Base of a small solar panel's stand. It stands loose on a flat plate and carries the switch board and the panel's hinge.

Datum: centre of the underside; y to the back, z up, in mm.
- The shell above has an elliptical rim, 43 × 69 outside, 1.6 thick, at z 2.5. Its screw bosses stand at (0, -17), ending at z 3.4, and (-7, 20), ending at 4.6. Screws 2.2 × 9.5 come from below.
- Close the shell's rim openings at the right (y 13, 7 wide) and back (6.7 wide), up to z 4.5.
- Board: underside z 3.4, 1.2 thick, with 2.1 mm holes at (6.5, 21.5) and (-5.2, 26.4).
- Hinge: trunnions 5.2 mm, axis y 6.5, z 25.5, with O-rings 3 × 1.5 at x ±6.2, to be squeezed by a fifth. They go in from above; 35 N fore and aft. The shell has slots 8.9 wide to steady the supports, up to z 27.2; above these it closes the trunnions' seats and keeps the trunnions down.
- Anchor two 0.8 mm wires near y 10.5.
- 50,000 a year.

Board, hinge and shell go in from above, so I let the floor be the tray that the unit is stacked on: one ABS moulding with a straight pull.

Two forked posts, 2.4 mm thick, carry the hinge. Their slots are open at the top, so the trunnions are pushed straight down, and need no slide in the mould. The round seat is 5.4 mm, which leaves 1.2 mm for a 1.5 mm ring: a fifth of squeeze. The heads are 8.6 mm wide and stand in the shell's slots, which take the 35 N with them. Gussets stiffen the posts sideways.

The floor is 1.5 mm thick. A low wall stands 0.3 mm inside the shell and locates it, and two sills close the openings under knob and socket.

Bosses and pins lift the board to 3.4 mm, and the screw heads are sunk 2 mm so that the unit stands flat. A fork with a flared mouth pinches the wires.

The part in build123d (millimetres):

```python
"""Pod floor."""

import math
from build123d import *

DRAFT = 1
CLEAR_D = 2.5
POD_WALL = 1.6
POD_RIM_Z = 2.5
POD = [(POD_RIM_Z, 0, 34.5, 21.5), (7, 0.3, 33.4, 20.8), (12, 1.3, 30.8, 19.2), (17, 3.5, 25.8, 16.4), (21, 6, 19, 12.8), (24, 7, 9.5, 7.5)]
POD_SCREWS, POD_FLOOR_T, POD_SCREW_Z = [(0, -17), (-7, 20)], 1.5, 2
HINGE_Y = 6.5
HINGE_Z = 25.5
CHEEK_X = 5
CHEEK_T = 2.4
POST_W = 8.6
POST_HEAD = 1.6
SEAT_D = 5.4
RING_X = CHEEK_X + CHEEK_T / 2
WIRE_GRIP_Y, WIRE_GRIP_Z, CELL_WIRE_D = 10.5, 9.5, 0.8
BOARD_Z, BOARD_T = 3.4, 1.2
BOARD_PINS = [(6.5, 21.5), (-5.2, 26.4)]
BOARD_PIN_D = 2
SWITCH_X = 12.6
SWITCH_Y = 13
SWITCH_H = 4.6
SWITCH_TRAVEL = 2
KNOB_W = 4.2
KNOB_H = 4.1
JACK_Y = 27.5
JACK_W = 5.9
JACK_H = 4.8
BOARD_TOP = BOARD_Z + BOARD_T
LEVER_Z = BOARD_TOP + SWITCH_H / 2


def outline(points, plane=Plane.XY, radius=0):
    """A face through corner points."""
    face = Face(Wire.make_polygon([(u, v, 0) for u, v in points]))
    return plane * (face.fillet_2d(radius, face.vertices()) if radius else face)


def round_post(d0, d1, z0, z1, mode=Mode.ADD):
    """A round boss or hole, d0 across at z0 and d1 at z1."""
    plane = Plane((0, 0, z0), (1, 0, 0), (0, 0, math.copysign(1, z1 - z0)))
    height = abs(z1 - z0)
    add(Solid.make_cylinder(d0 / 2, height, plane) if d0 == d1 else Solid.make_cone(d0 / 2, d1 / 2, height, plane), mode=mode)


def block(length, width, z0, z1, draft=0, mode=Mode.ADD):
    """A square boss or hole of that size at z0, which narrows toward z1 by its draft."""
    height, up = abs(z1 - z0), math.copysign(1, z1 - z0)
    less, corner = height * math.tan(math.radians(draft)), Plane((-length / 2, up * width / 2, z0), (1, 0, 0), (0, -up, 0))
    add(Solid.make_wedge(length, height, width, less, less, length - less, width - less, corner), mode=mode)


def hinge_seat():
    """The round seat of the trunnions, through both posts."""
    return Solid.make_cylinder(SEAT_D / 2, 18, Plane((-9, HINGE_Y, HINGE_Z), (0, 1, 0), (1, 0, 0)))


def wire_fork(z0, z1, top):
    """A fork from z0 to top, with a flared mouth, that pinches the cell's two wires side by side in x at height z1."""
    slot = 1.8 * CELL_WIRE_D
    block(slot + 3.4, 1.4, z0, top, DRAFT)
    block(slot, 3, z1 - CELL_WIRE_D / 2, top, -DRAFT, Mode.SUBTRACT)
    block(slot, 3, top - 0.6, top, -40, Mode.SUBTRACT)


def pod_notches(play=0):
    """The openings in the pod's rim for the switch knob and the socket."""
    with BuildPart() as notches:
        with Locations((20, SWITCH_Y)):
            block(12, KNOB_W + SWITCH_TRAVEL + 0.9 - 2 * play, 0, LEVER_Z + KNOB_H / 2 + 0.3, DRAFT)
        with Locations((0, JACK_Y + 6)):
            block(JACK_W + 0.8 - 2 * play, 12, 0, BOARD_TOP + JACK_H + 0.2, DRAFT)
    return notches.part


_, _, length, width = POD[0]
lip = POD_WALL + 0.3
with BuildPart() as sills:  # they close the notches under knob and socket
    with BuildSketch(Plane.XY.offset(POD_RIM_Z)):
        Ellipse(width - 0.4, length - 0.4)
        Ellipse(width - lip - 0.4, length - lip - 0.4, mode=Mode.SUBTRACT)
    extrude(amount=BOARD_TOP - 0.1 - POD_RIM_Z)
    add(sills.part & pod_notches(0.15), mode=Mode.REPLACE)
with BuildPart() as floor:
    for z, less in ((0, 0.6), (1, 0), (POD_RIM_Z, 0.08)):
        with BuildSketch(Plane.XY.offset(z)):
            Ellipse(width - less, length - less)
    loft(ruled=True)
    with BuildSketch(Plane.XY.offset(POD_RIM_Z)):
        Ellipse(width - lip, length - lip)
    extrude(amount=BOARD_Z - POD_RIM_Z)
    with BuildSketch(Plane.XY.offset(POD_FLOOR_T)):
        Ellipse(width - lip - 1, length - lip - 1)
    extrude(amount=3, mode=Mode.SUBTRACT)
    add(sills.part)
    # Forked posts: the trunnions are pushed down into them, and are kept down by the shell; their squeezed O-rings hold the tilt
    head = HINGE_Z + POST_HEAD
    for s in (-1, 1):
        with Locations((s * RING_X, HINGE_Y)):
            block(CHEEK_T, POST_W, head, POD_FLOOR_T, -0.55)
            block(2 * CHEEK_T, SEAT_D, HINGE_Z, head, -0.55, Mode.SUBTRACT)
            block(2 * CHEEK_T, SEAT_D, head - 0.8, head, -30, Mode.SUBTRACT)
        gusset = [[(s * CHEEK_X + s, HINGE_Y + v) for v in (-t, t)] + [(s * x, HINGE_Y + v) for v in (t, -t)] for x, t in ((9.4, 0.8), (CHEEK_X + CHEEK_T + 0.4, 0.55))]
        loft([outline(g, Plane.XY.offset(z)) for g, z in zip(gusset, (POD_FLOOR_T, 17))], ruled=True)
    add(hinge_seat(), mode=Mode.SUBTRACT)
    with Locations((0, WIRE_GRIP_Y)):
        wire_fork(POD_FLOOR_T, WIRE_GRIP_Z, WIRE_GRIP_Z + 2.5)
    with Locations(POD_SCREWS):
        round_post(7.4, 7, POD_FLOOR_T, BOARD_Z)
        round_post(4.9, 4.7, 0, POD_SCREW_Z, Mode.SUBTRACT)
        round_post(CLEAR_D, CLEAR_D, POD_SCREW_Z, BOARD_Z, Mode.SUBTRACT)
    with Locations(BOARD_PINS):
        round_post(3.6, 3.4, POD_FLOOR_T, BOARD_Z)
        round_post(BOARD_PIN_D, BOARD_PIN_D - 0.05, BOARD_Z, BOARD_TOP)
        round_post(BOARD_PIN_D - 0.05, BOARD_PIN_D - 0.8, BOARD_TOP, BOARD_TOP + 0.8)
    with Locations((SWITCH_X - 2.4, SWITCH_Y + 1)):
        block(1.2, 6, POD_FLOOR_T, BOARD_Z, DRAFT)

result = floor.part
```
